This half closes a small gearmotor's housing; 16,000 a year. Origin: output axis in the joint plane, x toward the motor, z toward the wheel. The part lies at negative z.

A tapered acetal journal, 3.89 mm at z −1 and 3.78 at its end, z −7.5, turns here under 22 N. A gear on it needs a thrust face at z −1. A 2 mm pin at x 11.25 ends at z −7.6. It carries a 17.6 mm crown gear: hub face z −4.8, disc underside −4.4. The motor pinion presses on its rim at x 19 with 0.5 N.

The motor is 20 mm round, 15 over flats facing ±z, front at x 26, with a 6 mm nose. A strap 0.85 thick, its eye 5.4 × 5, catches at x 28.3.

The other half has 1.82 mm holes at (−8.2, ±8.2) and takes 1.7 × 12 tapping screws at (23.2, ±5). M3 mounting screws pass at (20.5, ±8.75), with nuts at z −9.5.

A housing with this many seats is best moulded in one shot, and ABS holds the sizes and takes the screws. Walls are 1.3 mm, thinning round the motor to 1.1 and, over its flats, 0.95, with half a degree of draft. Left solid, the two corners beside the motor would be about 4 mm thick between their holes, and would sink or form voids. Each therefore has a core hole from the joint face at (24, ±8.5), 1.8 mm wide and 8.2 deep, which leaves about 1 mm to the holes beside it and at most 2.5 mm where the walls between them meet. The posts under the two pegs, at (−8.2, ±8.2), would be about 3.8 mm thick if solid. Each has a core hole of the same size from the outer face, in line with its peg, which leaves about 1 mm of post round it and 1.3 mm under the peg.

The journal runs in a 6.6 mm boss whose top, at z −1, is also the gear's thrust face. The crown gear's edge passes 2.45 mm from the output axis, inside that boss. Above z −4.8 the boss is therefore cut open on the motor side.

A second boss guides the pin in a 2.04 mm bore and carries the crown gear's hub. Under the rim, where the motor pinion presses, a small pad stands 0.05 mm below the disc. It stops the disc from tilting out of mesh.

Two 1.7 mm pegs locate the other half. The screw heads sit in 2 mm recesses. The neck forms half of the motor's seat, flats included, so the motor cannot turn. A ramped hook, 0.85 mm high, holds the strap.

The model, in CadQuery:

```python
"""Inner gearcase. The half that closes over the gear pin and the journal. A pad backs the crown gear's rim under the motor pinion."""

from math import radians, tan
import cadquery as cq

SIDES = (-1, 1)
DRAFT, LEAD_IN = 0.5, 0.3
LEAN = tan(radians(DRAFT))


def left_and_right(*points):
    return [(x, side * y) for x, y in points for side in SIDES]


CASE_HALF_H, CASE_HALF_W, CASE_WALL, CASE_R = 11.25, 9.5, 1.3, 3.5
CASE_END, NECK_END, NECK_FLAT = 26, 37, 8.5
CASE_FLOOR = CASE_HALF_W - CASE_WALL
MOUNT_X, MOUNT_PITCH, MOUNT_D = 20.5, 17.5, 3.1
MOUNT_HOLES = left_and_right((MOUNT_X, MOUNT_PITCH / 2))
EAR_L, EAR_W, EAR_T, EAR_HOLE = 5, 5.5, 2.6, 2.6
HOOK_X, HOOK_L, HOOK_W, HOOK_H = 30, 3.4, 4, 0.85
CASE_PEGS, PEG_D, PEG_L = left_and_right((-8.2, 8.2)), 1.7, 2.5
CASE_SCREWS = left_and_right((23.2, 5))
CASE_SCREW_D = 1.7
CASE_SCREW_Z = -7.5
CASE_CORES, CASE_CORE_D = left_and_right((24, 8.5)), 1.8
MODULE = 0.5
SPUR_STAGES = (((15, 8.7), (30, 16), 0.2), ((18, 10.2), (27, 14.4), 0.2), ((9, 5.8), (36, 18.7), 0.45))
PIN_X = MODULE * (SPUR_STAGES[0][0][0] + SPUR_STAGES[0][1][0]) / 2
PIN_GUIDE = 2.04
END_PLAY = 0.1
GEAR_HUB_D = 4.2
JOURNAL_D = 4
JOURNAL_PLAY = 0.15
JOURNAL_BOSS_D = 6.6
CROWN_R = 8.8
RIM_PAD_D = 2.2
RIM_PAD_GAP = 0.05
CROWN_Z = (-4.8, -4.4, -2.85, -1.7, 1.7, 2.9)  # hub, disc, tooth root, tooth tip, pinion top, hub
SECOND_Z = (-0.9, -0.6, 1.4, 5.2)  # hub, wheel, wheel top, pinion top
OUTPUT_Z = (SECOND_Z[3] + END_PLAY, 5.6, 7.6, 7.75)  # hub, wheel, wheel top, collar
MOTOR_D = 20
MOTOR_AF = 15
MOTOR_L = 25
NOSE_D = 6


def two_flats(d, side_view):
    """A round bar of diameter d along X, trimmed to a side view in XZ."""
    bar = cq.Workplane("YZ").circle(d / 2).extrude(CASE_END + 2 * MOTOR_L)
    return cq.Workplane("XZ").polyline(side_view).close().extrude(d, both=True).intersect(bar)


def post(d, z0, z1, at=((0, 0),)):
    """Round bosses or core pins that are d across at z0 and narrow toward z1."""
    height = abs(z1 - z0)
    way = cq.Vector(0, 0, 1 if z1 > z0 else -1)
    cone = cq.Solid.makeCone(d / 2, d / 2 - height * LEAN, height, cq.Vector(0, 0, z0), way)
    return cq.Workplane("XY").pushPoints(at).eachpoint(lambda loc: cone.moved(loc))


def lead_in(d, z, way, x=0):
    """The chamfer at the mouth of a bore that starts at z and runs up (1) or down (-1)."""
    cone = cq.Solid.makeCone(d / 2 + LEAD_IN, d / 2 - LEAD_IN, 2 * LEAD_IN, cq.Vector(x, 0, z), cq.Vector(0, 0, way))
    return cq.Workplane(obj=cone)


def journal_bore(z):
    """The running bore round the drafted journal at that level."""
    return JOURNAL_D - 2 * LEAN * (OUTPUT_Z[0] - z) + JOURNAL_PLAY


def case_half():
    """What both halves of the gearbox share, standing on the joint face."""
    length, middle = CASE_END + CASE_HALF_H, (CASE_END - CASE_HALF_H) / 2
    plan = cq.Sketch().rect(length, 2 * CASE_HALF_H).vertices("<X").fillet(CASE_R)
    shell = (
        cq.Workplane("XY", origin=(middle, 0, 0))
        .placeSketch(plan)
        .extrude(CASE_HALF_W, taper=DRAFT)
        .faces(">Z")
        .edges()
        .fillet(0.6)
    )

    room_plan = cq.Sketch().rect(length - 2 * CASE_WALL, 2 * (CASE_HALF_H - CASE_WALL)).vertices().fillet(1)
    room = cq.Workplane("XY", origin=(middle, 0, 0)).placeSketch(room_plan).extrude(CASE_FLOOR, taper=DRAFT)
    for at, d in ((CASE_PEGS, 3.9), (MOUNT_HOLES, 5.6), (CASE_SCREWS, 4.2)):
        room = room.cut(post(d, CASE_FLOOR, 0, at))
    corners = (
        cq.Workplane(cq.Plane((0, 0, CASE_FLOOR), (1, 0, 0), (0, 0, -1)))
        .pushPoints(left_and_right((CASE_END - 1.5, 8)))
        .rect(7, 6)
        .extrude(CASE_FLOOR, taper=DRAFT)
    )
    room = room.cut(corners)

    neck = two_flats(
        2 * CASE_HALF_H - 0.2,
        [(CASE_END - 1, 0), (NECK_END, 0), (NECK_END - LEAN * NECK_FLAT, NECK_FLAT), (CASE_END - 1, NECK_FLAT)],
    )
    hook = (
        cq.Workplane("XZ", origin=(HOOK_X - HOOK_L / 2, 0, NECK_FLAT))
        .polyline([(0, 0), (HOOK_L, 0), (1, HOOK_H), (0, HOOK_H)])
        .close()
        .extrude(HOOK_W / 2, both=True)
    )

    seat_flat = (MOTOR_AF + 0.1) / 2
    motor_seat = two_flats(
        MOTOR_D + 0.1,
        [
            (CASE_END, 0),
            (CASE_END + MOTOR_L, 0),
            (CASE_END + MOTOR_L, seat_flat),
            (CASE_END + LEAN * seat_flat, seat_flat),
        ],
    )
    nose = cq.Workplane("YZ", origin=(CASE_END, 0, 0)).circle(NOSE_D / 2 + 0.02).extrude(2 * CASE_WALL, both=True)

    ear_plan = (
        cq.Sketch()
        .rect(2 * EAR_L, EAR_W)
        .vertices()
        .fillet(1)
        .reset()
        .push([(-EAR_L / 2, 0)])
        .circle(EAR_HOLE / 2, mode="s")
    )
    ear = cq.Workplane("XY", origin=(-CASE_HALF_H, 0, 0)).placeSketch(ear_plan).extrude(EAR_T / 2)

    return (
        shell.union(neck)
        .union(hook)
        .union(ear)
        .cut(room)
        .cut(motor_seat)
        .cut(nose)
        .cut(post(MOUNT_D + 0.16, 0, CASE_HALF_W, MOUNT_HOLES))
    )


pin_top, bearing_top = CROWN_Z[0], SECOND_Z[0] - END_PLAY
bearing = (
    post(JOURNAL_BOSS_D, -CASE_FLOOR, bearing_top)
    .cut(post(journal_bore(bearing_top), bearing_top, -CASE_FLOOR))
    .cut(lead_in(journal_bore(bearing_top), bearing_top, -1))
)
# Its upper part stands open toward the crown gear.
opening = (
    cq.Workplane("XY", origin=(JOURNAL_BOSS_D + 1.2, 0, pin_top))
    .rect(2 * JOURNAL_BOSS_D, 2 * JOURNAL_BOSS_D)
    .extrude(CASE_FLOOR, taper=-DRAFT)
)
bearing = bearing.cut(opening)

pin_guide = cq.Workplane("XY", origin=(PIN_X, 0, 0)).circle(PIN_GUIDE / 2).extrude(-CASE_FLOOR)
pegs = (
    cq.Workplane("XY")
    .pushPoints(CASE_PEGS)
    .circle(PEG_D / 2)
    .extrude(PEG_L)
    .faces(">Z")
    .edges()
    .chamfer(LEAD_IN)
)
screw_heads = (
    cq.Workplane("XY", origin=(0, 0, CASE_SCREW_Z))
    .pushPoints(CASE_SCREWS)
    .circle(CASE_SCREW_D)
    .extrude(-CASE_HALF_W)
)

case = (
    case_half()
    .rotate((0, 0, 0), (1, 0, 0), 180)
    .union(bearing)
    .union(post(GEAR_HUB_D + 0.2, -CASE_FLOOR, pin_top, [(PIN_X, 0)]))
    .cut(pin_guide)
    .cut(lead_in(PIN_GUIDE, pin_top, -1, PIN_X))
    .union(post(RIM_PAD_D, -CASE_FLOOR, CROWN_Z[1] - RIM_PAD_GAP, [(PIN_X + CROWN_R - RIM_PAD_D / 2, 0)]))
    .union(pegs)
    .cut(post(CASE_SCREW_D + 0.35, 0, CASE_SCREW_Z, CASE_SCREWS))
    .cut(screw_heads)
)
# Core holes thin the corners beside the motor, from the joint face, and the posts under the pegs, from the outer face.
for at, mouth, end in ((CASE_CORES, 0, -CASE_FLOOR), (CASE_PEGS, -CASE_HALF_W, -CASE_WALL)):
    case = case.cut(post(CASE_CORE_D, mouth, end, at))

result = case
```
